- Brings cold vapour from the accumulator back to the compressor of a drink dispenser.
- Datum: counter, z = 0; x from the centre, y from the cabinet's front.
- Compressor stub: upright, mouth at (30, 110, 220). Accumulator port: upright, mouth at (−102, 243, 183). Both sockets are 8 mm deep with a 6.1 mm bore.
- The compressor stands on rubber and may move 1 mm in any direction, starting and stopping many times a day.
- The compressor fills x ±80, y 70 to 200, up to z 210. The front wall is at y 51, the left panel at x −129. Motors hang down to z 279.
- Allow 6 mm of insulation all round.
- 4,000 needed yearly.

A short, direct tube would be stiff, and the compressor's movement would work on its brazed ends. This line takes the long way round instead: up from the stub, forward, 132 mm across to the left, down, 173 mm back along the side, and down into the port. Legs in all three directions let it flex whichever way the compressor moves.

The material is soft copper, 6 mm with a 0.8 mm wall, which brazes readily and fits the sockets. The estimate is 28 MPa for each millimetre of movement, against a yield of about 70; this is still to be tested.

The crossing runs at z 248. With insulation it occupies z 239 to 257, above the compressor and below the motors. The side run at x −102 leaves 13 mm between insulation and compressor.

Five bends, all at 12 mm centre-line radius, use one bender tool. Each end enters its socket by the full 8 mm.

CAD program (FreeCAD, mm):

```python
"""Suction line. The origin is the tube's end inside the compressor's stub, at (30, 110, 212) in the brief's datum; the axes are parallel."""

import math

import FreeCAD as App
import Part
from FreeCAD import Vector

BASE_Z = 45
TUBE = 6
TUBE_WALL = 0.8
TUBE_R = 12
COIL_RUN = [(-56, 288), (84, 288), (84, 243), (18, 243), (18, 84), (-80, 84), (-80, 150), (-18, 150), (-18, 243)]
TAIL_X, TAIL_Y, TAIL_Z = -84, COIL_RUN[-1][1], (200, 175)  # ends of the evaporator's two tails; this line's lower end is level with the second, at z 175
SUCTION = Vector(30, 110, 220)  # the compressor's stub
LINES_Z = 248
SUCTION_Y = 70
SUCTION_Z = 200
SOCKET = 8
PORT_X = 9
ACCUMULATOR = Vector(TAIL_X - PORT_X, TAIL_Y, BASE_Z)
SUCTION_PATH = [(SUCTION.x, SUCTION.y, SUCTION.z - SOCKET), *[(SUCTION.x, y, LINES_Z) for y in (SUCTION.y, SUCTION_Y)],
                *[(ACCUMULATOR.x - PORT_X, y, z) for y, z in ((SUCTION_Y, LINES_Z), (SUCTION_Y, SUCTION_Z), (TAIL_Y, SUCTION_Z), (TAIL_Y, TAIL_Z[1]))]]


def pipe(path, d, wall):
    outer, inner = [path.makePipeShell([Part.Wire(Part.makeCircle(r))], True, False) for r in (d / 2, d / 2 - wall)]
    return outer.cut(inner)


def route(points, radius=TUBE_R):
    """Straight runs joined by arcs; every corner is square."""
    edges = []
    start = points[0]
    for before, corner, after in zip(points, points[1:], points[2:]):
        u = (before - corner).normalize()
        v = (after - corner).normalize()
        a = corner + u * radius
        b = corner + v * radius
        middle = corner + (u + v) * (radius * (1 - math.sqrt(0.5)))
        edges += [Part.LineSegment(start, a).toShape(), Part.Arc(a, middle, b).toShape()]
        start = b
    edges.append(Part.LineSegment(start, points[-1]).toShape())
    return Part.Wire(edges)


points = [Vector(*p) for p in SUCTION_PATH]

result = pipe(route([p - points[0] for p in points]), TUBE, TUBE_WALL)
Part.show(result)
```
